- Carries the slow output angle of a geared joint back through the gearbox's hollow shaft to an encoder. One rod must suit a crane's swing, pan and tilt joints.
- Datum: the output piece's face, which has a central M8 thread 10 mm deep.
- The hollow shaft turns 100 times faster round the rod. Its narrowest bore is 21 mm.
- The encoder has a 12 mm bore and rides on the rod. Its hub spans 96 to 121 mm from the datum on swing, and 110 to 135 mm on pan and tilt.
- The hub's M3 set screw bears at 117 or 131 mm.
- A cover lies 137 mm from the datum on pan and tilt.
- The rod must come out for service, from the encoder's end.
- Yearly need: 120.

One rod serves three joints if its seat covers both encoder positions. The seat is 11.97 mm in diameter and runs from 90 to 135 mm, which holds either hub and stays 2 mm short of the cover.

Below the seat the rod is 13 mm thick. That leaves 4 mm all round in the 21 mm bore, so the fast shaft can't touch it.

The rod pulls up on a shoulder, with an M8 thread below and a 6.2 mm relief between them. The shoulder sets it square to the output face.

A 3.2 mm cross hole at 124 mm takes a pin for screwing the rod in and out. It lies between the two set screw positions, so neither screw lands on it.

It is turned from 303 bar, which cuts cleanly and needs no coating on the fitted seat.

The model, in CadQuery:

```python
"""Short encoder rod."""

import cadquery as cq

ENCODER_BORE = 12
ROD_D = 13
ROD_THREAD = (-10, -2)
ROD_SEAT_L = 45
SHORT_ROD_L = 135

length = SHORT_ROD_L

rod = (
    cq.Workplane("XY", origin=(0, 0, ROD_THREAD[0]))
    .circle(8 / 2)
    .extrude(ROD_THREAD[1] - ROD_THREAD[0])
    .faces("<Z")
    .chamfer(0.8)
    .faces(">Z")
    .workplane()
    .circle(6.2 / 2)
    .extrude(-ROD_THREAD[1])
    .faces(">Z")
    .workplane()
    .circle(ROD_D / 2)
    .extrude(length - ROD_SEAT_L)
    .faces(">Z")
    .workplane()
    .circle((ENCODER_BORE - 0.03) / 2)
    .extrude(ROD_SEAT_L)
    .faces(">Z")
    .chamfer(0.5)
)

# for a pin, to screw it in, and out for service
pin_hole = cq.Workplane("XZ", origin=(0, 0, length - 11)).circle(3.2 / 2).extrude(ROD_D / 2, both=True)

result = rod.cut(pin_hole)
```
